Each side of a tracked machine is braked by pushing a hardened steel cone, which turns with the drive, into a fixed part in the gearbox wall: design that fixed part. Distances are along the shaft from the gearbox's middle. With the brake on, the cone tapers from 68 mm diameter at 96.5 to 60 mm at 118.5. The wall has an 80 mm bore from 134 to a floor at 150.15. The shaft's ball bearing, 52 mm outside, sits from 135 to 150; it is already on the shaft when the wall is slid on, so it must enter from the cone's side. Parking on a slope takes 31 N·m, with 1.7 kN of thrust toward the floor. The brake runs in splash oil. Yearly need: 600.

The bearing has to come in through the brake, so the part is a ring open from end to end: a cone at the mouth, a bearing seat behind. Cast iron wears well against hardened steel in oil. A plain ring like this is turned from continuous-cast bar, with no pattern.

The cone runs from 97 to 122 mm, narrowing from 67.8 to 58.7 mm. That is 3.5 mm deeper than the brake needs when new, which leaves room for wear. The thrust makes about 9.6 kN across the cone's face, or 2.2 MPa averaged over it. The wall at the mouth is 5.1 mm, and 4.1 mm under the oil groove, where this gives a hoop stress of about 18 MPa. Cast iron bears that easily.

The brake runs in oil, so the cone has a spiral oil groove, 1 mm wide and 1 mm deep at 5 mm pitch, turned from the mouth to 120 mm, with its edges broken. The model steps it every 30 degrees; the lathe turns it smooth. Across an unbroken face 22 mm long, gear oil of 0.15 Pa·s would take about 2 s to thin to 3 µm, and longer when cold; until then the brake would slip. The 4 mm lands shed the oil in under 0.1 s, and the pressure on them is about 2.7 MPa.

The seat is 52.01 mm, so the bearing slides in, with a lead-in 1 mm long. Outside, 80.09 mm is pressed into the wall's bore and holds the brake torque; the rest is 78 mm. Pressing closes the seat slightly, so the seat is sized last.

The model, in build123d:

```python
"""Brake cup. The steering shaft's bearing comes in through the cone. Its seat is sized last, once the cup is pressed into the case."""

from build123d import *

HOB_GAP = 22
CASE_HALF = 134
DOG, DOG_X, STEER_FACE, BRAKE_CONE, STEER_TRAVEL = (16, 8), 13.5, 42, (68, 60, 22), 11
STEER_LENGTH = DOG[1] + STEER_FACE + HOB_GAP + BRAKE_CONE[2]
CUP_X = (97, 150)
OIL_GROOVE, GROOVE_END = (5, 1, 1), 120  # pitch, width and depth of the cone's spiral groove, whose edges are broken after turning
BEARINGS = {6204: (20, 47, 14), 6205: (25, 52, 15), 6207: (35, 72, 17), 6011: (55, 90, 18), 30208: (40, 80, 19.75)}
END_PLAY = 0.15
SEAT_FREE = 0.01  # a G7 seat, which slides over the outer ring of a bearing that is already on its shaft
SLIP_SEAT = {name: BEARINGS[name][1] + SEAT_FREE for name in BEARINGS}


def outline(*corners):
    """A polygon; a corner's third number is its radius."""
    with BuildSketch(mode=Mode.PRIVATE) as sketch:
        points = [corner[:2] for corner in corners]
        clockwise = sum(a[0] * b[1] - a[1] * b[0] for a, b in zip(points, points[1:] + points[:1])) < 0
        Polygon(*points[::-1 if clockwise else 1], align=None)
        for u, v, *radius in corners:
            if radius and radius[0]:
                fillet(sketch.vertices().sort_by_distance((u, v, 0))[0], radius[0])
    return sketch.sketch


def turned(*profile, mode=Mode.ADD):
    """Revolves a profile of (diameter, z) or (diameter, z, radius) about Z."""
    with BuildSketch(Plane.XZ) as sketch:
        add(outline(*((d / 2, *rest) for d, *rest in profile)))
    revolve(sketch.sketch, Axis.Z, mode=mode)


large, small, length = BRAKE_CONE
pitch, width, depth = OIL_GROOVE
cone = lambda x: small + (large - small) * (DOG_X + STEER_LENGTH + STEER_TRAVEL - x) / length
mouth, throat, end, seat = CUP_X[0], CUP_X[0] + 25, CUP_X[1] + END_PLAY, SLIP_SEAT[6205]
with BuildPart() as part:
    turned((cone(mouth), mouth), (78, mouth), (78, CASE_HALF - 4), (80.09, CASE_HALF - 4), (80.09, end - 1), (78, end), (seat, end), (seat, throat + 1), (seat + 2, throat), (cone(throat), throat))
    inner = GROOVE_END - width / 2
    for k in range(round((inner - mouth) * 12 / pitch) + 1):  # the spiral, from its inner end out to the mouth, in arcs of 30 degrees that overlap by one
        x = inner - k * pitch / 12
        low, high, near, far = x - width / 2, x + width / 2, cone(x) / 2 - depth, cone(x) / 2 + depth
        section = Plane.XZ * outline((near, low), (far, low), (far, high), (near, high))  # half of it lies in the metal
        revolve(Rot(0, 0, 30 * k + 15) * section, Axis.Z, revolution_arc=31, mode=Mode.SUBTRACT)

result = part.part
```
